This is the link between a welding robot's forearm drive and its wrist arm. It turns with the drive, and the torch cable runs inside.

From the rear joint face, angles about the axis:
- Rear: a flange 184 mm across with a 120 mm spigot, 4 mm high. Twelve M6 screws come through it from behind on a 166 mm circle, the first at 15°. A 6 mm pin stands at 90° on that circle.
- Front, at 331 mm: a face 172 mm across with a 126 mm bore, 4 mm deep. Eight M6 threads on a 152 mm circle, the first at 22.5°; a 6 mm pin at 90°.
- Screws on a 72 mm circle behind the rear joint are tightened with a long key from the front.
- Bending 987 N m, torsion 216 N m.
- Low mass matters; 400 a year.

Low mass, a hollow middle and two wide flanges suit one aluminium casting. A turned billet would be mostly chips. It is A356-T6, sand cast round one core, and both flanges are then turned.

The barrel narrows from 142 to 136 mm outside, with a 6 mm wall. At the slim end 987 N m gives 987,000 / 76,300 ≈ 13 MPa, so stiffness and casting decide the wall. The bore stays above 110 mm, which leaves the long key a straight way.

The 12 mm rear flange is tapped, since its screws come from behind. The 14 mm front flange has clearance holes, and the barrel is slim enough there for the screw heads to stand beside it. A socket at the rear and a 3.5 mm spigot in front centre the joints, and the reamed pin holes keep both ends in line.

CAD program (build123d, mm):

```python
"""Forearm tube."""

import math
from dataclasses import dataclass
from build123d import *

DRAFT = 1.5  # degrees, the default of lean(); nothing on this part is drawn with it
LEAD_IN = 0.8  # chamfer at the mouth of a seat
EDGE = 0.5  # chamfer on turned edges
PITCH = {3: 0.5, 4: 0.7, 5: 0.8, 6: 1, 8: 1.25, 10: 1.5, 12: 1.75, 16: 2}
TAP_DRILL = {3: 2.5, 4: 3.3, 5: 4.2, 6: 5, 8: 6.8, 10: 8.5, 12: 10.2, 16: 14}
CLEARANCE = {3: 3.4, 4: 4.5, 5: 5.5, 6: 6.6, 8: 9, 10: 11, 12: 13.5, 16: 18}
DRILL_POINT = 140
X, Y, Z = Vector(1, 0, 0), Vector(0, 1, 0), Vector(0, 0, 1)
ORIGIN = (0, 0, 0)


def polar(r, angle):
    return r * math.cos(math.radians(angle)), r * math.sin(math.radians(angle))


def lean(height, draft=DRAFT):
    return height * math.tan(math.radians(draft))


def facing(at, out):
    """The plane through a point, with its z along out."""
    return Plane(Vector(at), x_dir=Y if abs(out.X) > 0.9 else X, z_dir=out)


def on(at, out, turn=0):
    return facing(at, out).location * Rot(0, 0, turn)


def ring(at, out, pcd, count, start=0, skip=()):
    """The points of a bolt circle."""
    return [facing(at, out).from_local_coords(polar(pcd / 2, start + 360 * k / count)) for k in range(count) if k not in skip]


def closed(turns):
    """A face from its turns: each is a point or the three points of an arc, and straight lines join them."""
    edges = []
    for turn, after in zip(turns, turns[1:] + turns[:1]):
        if len(turn) == 3:
            edges.append(Edge.make_three_point_arc(*turn))
        if (after[0] - turn[-1]).length > 1e-6:
            edges.append(Edge.make_line(turn[-1], after[0]))
    face = Face(Wire(edges))
    return face if face.normal_at().Z > 0 else -face


def outline(corners):
    """A polygon through corners (x, y) or (x, y, radius)."""
    points, turns = [Vector(c[0], c[1]) for c in corners], []
    for k, (corner, p) in enumerate(zip(corners, points)):
        r = corner[2] if len(corner) > 2 else 0
        a, b = (points[k - 1] - p).normalized(), (points[(k + 1) % len(points)] - p).normalized()
        half = math.radians(a.get_angle(b)) / 2
        turns.append([p + a * (r / math.tan(half)), p + (a + b).normalized() * (r / math.sin(half) - r), p + b * (r / math.tan(half))] if r else [p])
    return closed(turns)


def spun(profile, at=ORIGIN, axis=Z):
    """A profile of corners (r, height) or (r, height, radius), revolved about an axis."""
    with BuildPart() as part:
        revolve(Plane.XZ * outline(profile), Axis.Z)
    return facing(at, axis) * part.part


@dataclass(frozen=True)
class Holes:
    """Like holes. at: their mouths; out: the way out of the metal; spot: a counterbore (diameter, height) that ends at the mouth."""

    kind: str  # drill, tap or ream
    d: float
    depth: float
    out: Vector
    at: list
    through: bool = False
    spot: tuple = None

    @property
    def drill(self):
        return TAP_DRILL[self.d] if self.kind == "tap" else round(self.d - 0.2, 1) if self.kind == "ream" else self.d

    @property
    def drilled(self):
        return self.depth + (0 if self.through or self.kind == "drill" else 3 * PITCH[self.d] if self.kind == "tap" else 0.5)

    def cutters(self):
        head = [(0, self.spot[1]), (self.spot[0] / 2, self.spot[1]), (self.spot[0] / 2, 0), (self.d / 2, 0)] if self.spot else [(0, 0.5), (self.d / 2, 0.5)]
        core = [(self.drill / 2, -self.depth), (self.drill / 2, -self.drilled)] if self.drilled > self.depth else []
        point = 0 if self.through else lean(self.drill / 2, 90 - DRILL_POINT / 2)
        hole = spun([*head, (self.d / 2, -self.depth), *core, (0, -self.drilled - point)])
        return [on(p, self.out) * hole for p in self.at]

    def mates(self, kind, d, depth, gap=0, flip=False, shift=ORIGIN, **more):
        """The holes in line with these in another piece, gap further out."""
        return Holes(kind, d, depth, -self.out if flip else self.out, [Vector(p) + self.out * gap + Vector(shift) for p in self.at], **more)


def machine(*features):
    for feature in features:
        add(feature.cutters(), mode=Mode.SUBTRACT)


PILOT_PLAY = 0.08  # off a turned spigot that goes into a large milled bore
SMALL_DOWEL = (6, 16)
J4_FLANGE_D = 184
TUBE_PILOTS = (120, 126)
TUBE_PCD = (166, 152)
TUBE_L = 331
TUBE_FLANGE_T = (12, 14)
TUBE_R, ROOT_R, TUBE_WALL, TUBE_SOCKET, TUBE_SPIGOT = (71, 68), 86, 6, 6, 3.5
TUBE_REAR_HOLES = Holes("tap", 6, TUBE_FLANGE_T[0], -Z, ring(ORIGIN, Z, TUBE_PCD[0], 12, 15), True)
TUBE_FRONT_HOLES = Holes("drill", CLEARANCE[6], TUBE_FLANGE_T[1], Z, ring((0, 0, TUBE_L), Z, TUBE_PCD[1], 8, 22.5), True)
TUBE_DOWELS = [Holes("ream", SMALL_DOWEL[0], t, way, ring((0, 0, z), Z, pcd, 1, 90), True) for t, way, z, pcd in zip(TUBE_FLANGE_T, (-Z, Z), (0, TUBE_L), TUBE_PCD)]
TUBE_WAIST = [(TUBE_R[0] + 4, 17), (TUBE_R[0], 46, 120), (TUBE_R[1], TUBE_L - 40, 200), (TUBE_R[1] + 2, TUBE_L - TUBE_FLANGE_T[1] - 5)]
TUBE_BORE = [(TUBE_PILOTS[1] / 2 - 7, TUBE_L - 12), (TUBE_R[1] - TUBE_WALL, TUBE_L - 40, 20), (TUBE_R[0] - TUBE_WALL, 46, 20), (TUBE_PILOTS[0] / 2 - 3, 14)]

rear, front, end, (ta, tb) = J4_FLANGE_D / 2, ROOT_R, TUBE_L + TUBE_SPIGOT, TUBE_FLANGE_T
a, b = TUBE_PILOTS[0] / 2, (TUBE_PILOTS[1] - PILOT_PLAY) / 2
with BuildPart() as part:
    add(spun([
        (a + LEAD_IN, 0), (rear - EDGE, 0), (rear, EDGE), (rear, ta - EDGE), (rear - EDGE, ta), (TUBE_WAIST[0][0], ta), *TUBE_WAIST,
        (TUBE_WAIST[-1][0], TUBE_L - tb), (front - EDGE, TUBE_L - tb), (front, TUBE_L - tb + EDGE), (front, TUBE_L - EDGE), (front - EDGE, TUBE_L),
        (b, TUBE_L), (b, end - EDGE), (b - EDGE, end), (TUBE_BORE[0][0], end), *TUBE_BORE, (TUBE_BORE[-1][0], TUBE_SOCKET), (a, TUBE_SOCKET), (a, LEAD_IN),
    ]))
    machine(TUBE_REAR_HOLES, TUBE_FRONT_HOLES, *TUBE_DOWELS)

result = part.part
```
